- Shields the air-pressure sensor of a toy quadcopter from draughts, so that it holds its height. Air must still reach the sensor slowly.
- Datum: the sensor's centre, on the circuit board's top face.
- Above: the body's flat roof, 3.7 mm over the board.
- Sensor: its lid stands just over 0.7 mm above the board and must not be pressed hard.
- Beside it: a screw boss 5.5 mm to the left and a cable fork 4.8 mm to the right.
- The board is fitted after the pad, and may be taken out again.
- 100,000 a year.

Open-cell foam lets pressure through but breaks up gusts. At 3 mm thick, the pad would only just fill the space between roof and sensor, with less than 0.1 mm of squeeze. That is too little: foam sheet varies by some 0.3 mm, so a thin pad would hang about 0.2 mm clear of the lid and let draughts in. So the pad is 4 mm thick. The lid sinks about 1 mm into the foam, and even a thin pad touches it. Round the sensor the foam meets the board, with 0.3 mm of squeeze. Soft foam squeezed by a quarter gives some 3 kPa, or 0.1 N over the whole pad, so it still lies softly on the lid.

A 6 mm square covers the sensor and leaves 2.5 mm to the boss and 1.8 mm to the fork, so it need not be placed exactly. The corners are rounded to 1 mm.

Adhesive goes on the upper face only. The pad stays on the roof when the board comes out, and no glue can reach the sensor's port. A flat shape like this is die-cut from sheet.

The part in CadQuery (millimetres):

```python
"""Barometer pad. Open-cell foam, stuck to the body's roof by its upper face; its bare lower face lies softly on the barometer's lid.

Drawn unsqueezed. The origin is the middle of the lower face, which would then lie 0.3 mm below the datum on the board. +Z points up to the roof.
"""

import cadquery as cq

PAD_W = 6
PAD_T = 4  # the barometer's lid sinks about 1 mm into it
PAD_ROUND = 1


pad = (
    cq.Workplane("XY")
    .rect(PAD_W, PAD_W)
    .extrude(PAD_T)
    .edges("|Z")
    .fillet(PAD_ROUND)
)

result = pad
```
